- Parts the roof void of an air shower from the drive space over its cleanroom-side door, so that dusty air does not drift through.
- Datum: the top of the roof frame, at the middle of the doorway, in the plane of the door track's back.
- It becomes part of the 304 roof frame, between two members 50 mm high whose faces are 800 mm apart. A roof sheet lies on the frame and must also close on this piece.
- The frame is lowered onto two cabinets, whose walls begin 50 mm down and are also 800 mm apart. It may then be shifted 2 mm either way, along the track and square to it.
- The track's top edge is 55 mm down; the piece must overlap the track's back.
- Room: cables cross 35 mm from the track's plane, on the roof void's side; a lid lies 107 mm down.
- No load but part of the weight of a light roof sheet. Remaining seams get sealant.
- 200 a year.

A strip of sheet is enough here, as long as it closes on all four sides. I laser cut it from 1.2 mm 304 and fold it once; it is then welded into the stainless frame.

The upright is 70 mm high. The track's top edge is 55 mm down, so the sheet hangs 15 mm down behind the track and closes that side by overlap, without a fastener. Its face is set 3 mm into the roof void from the plane of the track's back. In that plane, with the frame shifted 2 mm toward the drive, the sheet would stand 2 mm in the track's way; set back, it still clears the track by 1 mm. Over the whole shift it hangs 1 to 5 mm behind the track, and sealant closes that gap. Along the top a 15 mm flange gives the roof sheet a flat face to lie on. It points into the roof void, away from the drive, and ends well short of the cables.

The upper 50 mm is 800 mm long, to meet the frame's members. The lower 20 mm has to go down between the cabinets, so 3 mm is cut away at each end. With the frame shifted by its full 2 mm, 1 mm still remains. At full length the sheet would catch on a cabinet wall. Sealant fills what is left of these gaps.

The part in build123d (millimetres):

```python
"""Middle bulkhead. Hangs down behind the exit's track."""

from build123d import *

DOORWAY_W = 800
TUBE = 50
SKIN = 1.2
INNER_X = DOORWAY_W / 2
BULKHEAD_RIM, BULKHEAD_DROP, BULKHEAD_PLAY = 15, 20, 3  # they shut the roof void off from the exit's drive space
UP = (0, 0, 1)
UNDER = (Align.CENTER, Align.CENTER, Align.MAX)
BOTH = (1, -1)


def outline(*corners):
    """A closed sketch through (x, y) or (x, y, radius)."""
    with BuildSketch() as shape:
        Polygon(*[c[:2] for c in corners], align=None)
        for c in corners:
            if len(c) > 2:
                fillet(shape.vertices().sort_by_distance((c[0], c[1], 0))[0], c[2])
    return shape.sketch


def folded(t, *path):
    """The section of folded sheet that lies left of the path. A corner's third value is its inside radius; else that is t."""
    ways = [(Vector(b[:2]) - Vector(a[:2])).normalized() for a, b in zip(path, path[1:])]
    near, far = [], []
    for point, before, after in zip(path, [ways[0], *ways], [*ways, ways[-1]]):
        across = Vector(point[:2]) + Vector(UP).cross(before + after) * (t / (1 + before.dot(after)))
        r, turn = point[2] if len(point) > 2 else t, before.cross(after).Z
        radii = ((), ()) if abs(turn) < 1e-9 else ((r + t,), (r,)) if turn > 0 else ((r,), (r + t,))
        near.append((*point[:2], *radii[0]))
        far.append((across.X, across.Y, *radii[1]))
    return outline(*near, *far[::-1])


def bulkhead(length, h):
    with BuildPart() as angle:
        extrude(Plane.YZ * folded(SKIN, (0, -h), (0, 0), (-BULKHEAD_RIM, 0)), length / 2, both=True)
    return angle.part


with BuildPart() as sheet:
    with Locations((0, -BULKHEAD_PLAY, 0)):  # clears the track's back, however the frame is shifted
        add(bulkhead(DOORWAY_W, TUBE + BULKHEAD_DROP))
    with Locations(*[(s * INNER_X, 0, -TUBE) for s in BOTH]):
        Box(2 * BULKHEAD_PLAY, BULKHEAD_RIM, BULKHEAD_DROP, align=UNDER, mode=Mode.SUBTRACT)  # goes in between the cabinets

result = sheet.part
```
